- Joins a camera head to the pan spindle of a robot; the head must lift off whole for service.
- Datum: the spindle's shoulder, z up on the pan axis.
- Spindle: shoulder 40 diameter; spigot 24.96, 27 long, with a groove 23.5 in diameter centred at z 18.5. A 3 mm dowel stands 5 out of the shoulder, 16 behind the axis. Leads rise through an 18 bore, inside a nylon liner 17.96 across that stands up to z 34.
- Head yoke: 3 mm steel, seated at z 31, centring hole 22.3, four M3 screws on a 22 square.
- Neck cover: two halves whose paired ribs, about 11 over both, clamp round a 36 diameter near z 19. Each half has a 5.6 hole for a key at z 18.5, one straight in front of the axis and one behind.
- Loads: 250 N down; 100 N sideways at z 129; 8 N m of twist.
- 200 a year.

Everything here is round and coaxial, so the hub is turned from 6061-T6.

It is 40 across, like the shoulder it stands on, and its 25 bore slips over the whole spigot. The sideways push makes 12.9 N m. Over some 18 of the spigot that is about 720 N, or 2 MPa on the bore. The downward load goes straight into the shoulder.

Twist goes through the dowel: 8/0.016 = 500 N, or 71 MPa in shear. Two M5 set screws only hold the hub down; their points stand in the groove, so they can't mark the fit.

A waist, 36 across and 12.1 high, takes the cover's ribs. Its wall of 5.5 gives the set screws their thread. The 6 mm flange above holds the M3 threads, and a 22 pilot, 2 high, centres the yoke. An 18.5 hole lets the liner through with the leads in it.

The part in build123d (millimetres):

```python
"""Neck hub. The head is built and tried on it at the bench; with two set screws loose and its leads unplugged, it lifts off whole."""

import math
from build123d import *

SHEET_T = 2
SPINDLE_Z = 450
SPINDLE_TOP = 548
SPINDLE_BORE = 18
SPINDLE_BOSS_D = 40
SPIGOT_D = 25
NECK_HUB_Z = 521
NECK_HUB_TOP = 552
NECK_FLANGE_T, NECK_WAIST_D, NECK_WAIST_L, NECK_PILOT = 6, 36, 12.1, 22  # the neck cover's ribs lie in the hub's waist
LOCK_Z = 539.5
LOCK_SCREW = (5, 6)
CLOCK_AT = (0, -16)
CLOCK_HOLES = (2.98, 3.03)
CLOCK_DEPTH = 6.4
YOKE_PITCH = 22
PITCH = {2: 0.4, 3: 0.5, 4: 0.7, 5: 0.8, 6: 1, 10: 1.5}
CUT = Mode.SUBTRACT


def grid(pitch, at=(0, 0)):
    """The four corners of a rectangle."""
    return [(at[0] + i * pitch[0] / 2, at[1] + j * pitch[1] / 2) for i in (-1, 1) for j in (-1, 1)]


YOKE_SCREWS = grid((YOKE_PITCH, YOKE_PITCH))
SPINDLE_L, SPIGOT_Z, NECK_HUB_L = SPINDLE_TOP - SPINDLE_Z, NECK_HUB_Z - SPINDLE_Z, NECK_HUB_TOP - NECK_HUB_Z
NECK_HUB_OUTSIDE = ((SPINDLE_BOSS_D / 2 - 0.5, 0), (SPINDLE_BOSS_D / 2, 0.5), (SPINDLE_BOSS_D / 2, NECK_HUB_L),
                    (NECK_PILOT / 2, NECK_HUB_L), (NECK_PILOT / 2, NECK_HUB_L + 1.5), (NECK_PILOT / 2 - 0.5, NECK_HUB_L + SHEET_T))
NECK_HUB_INSIDE = ((SPIGOT_D / 2 + 0.8, 0), (SPIGOT_D / 2, 0.8), (SPIGOT_D / 2, SPINDLE_L - SPIGOT_Z + 1), (SPINDLE_BORE / 2 + 0.25, SPINDLE_L - SPIGOT_Z + 1), (SPINDLE_BORE / 2 + 0.25, NECK_HUB_L + SHEET_T))
NECK_WAIST = (NECK_WAIST_D, NECK_HUB_L - NECK_FLANGE_T - NECK_WAIST_L, NECK_WAIST_L)


def rounds(d, zs, points=((0, 0),), on=Plane.XY, mode=Mode.ADD):
    """Cylinders at points of a plane, between two heights above it."""
    with Locations(*(on.location * Pos(x, y, sum(zs) / 2) for x, y in points)):
        Cylinder(d / 2, abs(zs[1] - zs[0]), mode=mode)


def holes(d, zs, points=((0, 0),), on=Plane.XY):
    rounds(d, zs, points, on, CUT)


def tapped(d, mouth, depth, points, on=Plane.XY):
    """Blind threads of a depth (negative: down from the mouth), drilled three pitches deeper."""
    holes(d, (mouth, mouth + depth), points, on)
    holes(d - PITCH[d], (mouth, mouth + depth + math.copysign(3 * PITCH[d], depth)), points, on)


def polygon(points, on=Plane.XY, corner=0):
    with BuildSketch(on) as shape:
        Polygon(*points, align=None)
        if corner:
            fillet(shape.vertices(), corner)
    return shape.sketch


def turned(outside, inside=None):
    """Half the section of a turned piece."""
    return polygon([*outside, *reversed(inside or ((0, outside[0][1]), (0, outside[-1][1])))], Plane.XZ)


def groove(sizes, from_d):
    d, start, width = sizes
    revolve(polygon([(d / 2, start), (from_d / 2, start), (from_d / 2, start + width), (d / 2, start + width)], Plane.XZ), Axis.Z, mode=CUT)


with BuildPart() as hub:
    revolve(turned(NECK_HUB_OUTSIDE, NECK_HUB_INSIDE), Axis.Z)
    groove(NECK_WAIST, SPINDLE_BOSS_D + 1)
    tapped(3, NECK_HUB_L, -NECK_FLANGE_T - 0.5, YOKE_SCREWS)
    holes(CLOCK_HOLES[1], (0, CLOCK_DEPTH), [CLOCK_AT])
    holes(LOCK_SCREW[0], (-SPINDLE_BOSS_D, SPINDLE_BOSS_D), [(0, LOCK_Z - NECK_HUB_Z)], Plane.XZ)

result = hub.part
```
